- Job: carry firing pulses below 1 A from a thyristor's gate contact to a copper pad.
- Datum: centre of the gate contact, on the chip's top.
- The contact is round, 2 mm across.
- The pad's top is 0.4 mm lower. It spans 8.3 to 11.0 mm away, measured square to the row. The landing point may lie up to 3.9 mm to one side.
- In one row the chip ends 1.2 mm from the datum; in the other the link crosses 7 mm of chip. One part must serve both.
- It may cross a copper clip that stands 0.5 mm above the chip.
- Soldered at both ends, in soft gel, with 80 K swings. 180,000 a year.

One length has to reach every pad. With 10 mm between foot centres, the link lands 10.0 mm out when straight and √(10² − 3.9²) = 9.2 mm out when swung fully aside. Both feet positions fall within the pad.

Pulses need little copper, so I use 0.2 mm foil, 0.8 mm wide. It is soft enough to flex rather than pull on the chip. Each foot is 1.1 mm long and fits inside the round contact at any angle.

The crown stands 2 mm above the chip. That leaves 1.5 mm over the clip where they cross, and the steep rise keeps 0.5 mm from the near chip edge. The far foot is set 0.4 mm lower, to meet the pad flat.

A progressive die forms it, holding it by the flat crown.

The part in OpenSCAD (millimetres):

```openscad
// Gate bow.

$fn = 96;

CHIP_T = 0.4;
BOW_W = 0.8;
BOW_T = 0.2;
BOW_SPAN = 10;
BOW_ARCH = 2;
BOW_FOOT = 1.1;
BOW_RAMP = 1.2;

// Direction of the leg from point i to the next one.
function heading(path, i) =
    atan2(path[i + 1].y - path[i].y, path[i + 1].x - path[i].x);

// Point at distance d to the left of p, seen along direction h.
function beside(p, h, d) = p + d * [-sin(h), cos(h)];

// Arc at corner i of a centre line bent to radius r, moved d to the left.
function bend(path, i, r, d) =
    let (
        h0 = heading(path, i - 1),
        h1 = heading(path, i),
        turn = h1 - h0,
        s = sign(turn),
        centre = beside(path[i], (h0 + h1) / 2, s * r / cos(turn / 2)),
        steps = ceil($fn * abs(turn) / 360)
    )
    [for (k = [0 : steps]) beside(centre, h0 + turn * k / steps, d - s * r)];

// One long edge of the strip, d to the left of its centre line.
function edge(path, r, d) =
    let (last = len(path) - 1)
    concat(
        [beside(path[0], heading(path, 0), d)],
        [for (i = [1 : last - 1]) each bend(path, i, r, d)],
        [beside(path[last], heading(path, last - 1), d)]
    );

// Side view of a strip of thickness t along a centre line, bent to an inside radius of t.
module section(path, t) {
    upper = edge(path, 1.5 * t, t / 2);
    lower = edge(path, 1.5 * t, -t / 2);
    polygon(concat(lower, [for (i = [len(upper) - 1 : -1 : 0]) upper[i]]));
}

// Centre line of a bridge from a chip's top, over its edge, down to a track.
function arch(t, start, rise, fall, end, height, ramp) =
    let (top = t / 2 + height, low = t / 2 - CHIP_T)
    [
        [start, t / 2],
        [rise, t / 2],
        [rise + ramp, top],
        [fall, top],
        [fall + ramp * (top - low) / height, low],
        [end, low]
    ];

BOW_FALL = BOW_SPAN - BOW_FOOT / 2 - BOW_RAMP * (1 + CHIP_T / BOW_ARCH);
BOW_PATH = arch(BOW_T, -BOW_FOOT / 2, BOW_FOOT / 2, BOW_FALL, BOW_SPAN + BOW_FOOT / 2, BOW_ARCH, BOW_RAMP);

module bow() {
    rotate([90, 0, 0])
        linear_extrude(height = BOW_W, center = true)
            section(BOW_PATH, BOW_T);
}

bow();
```
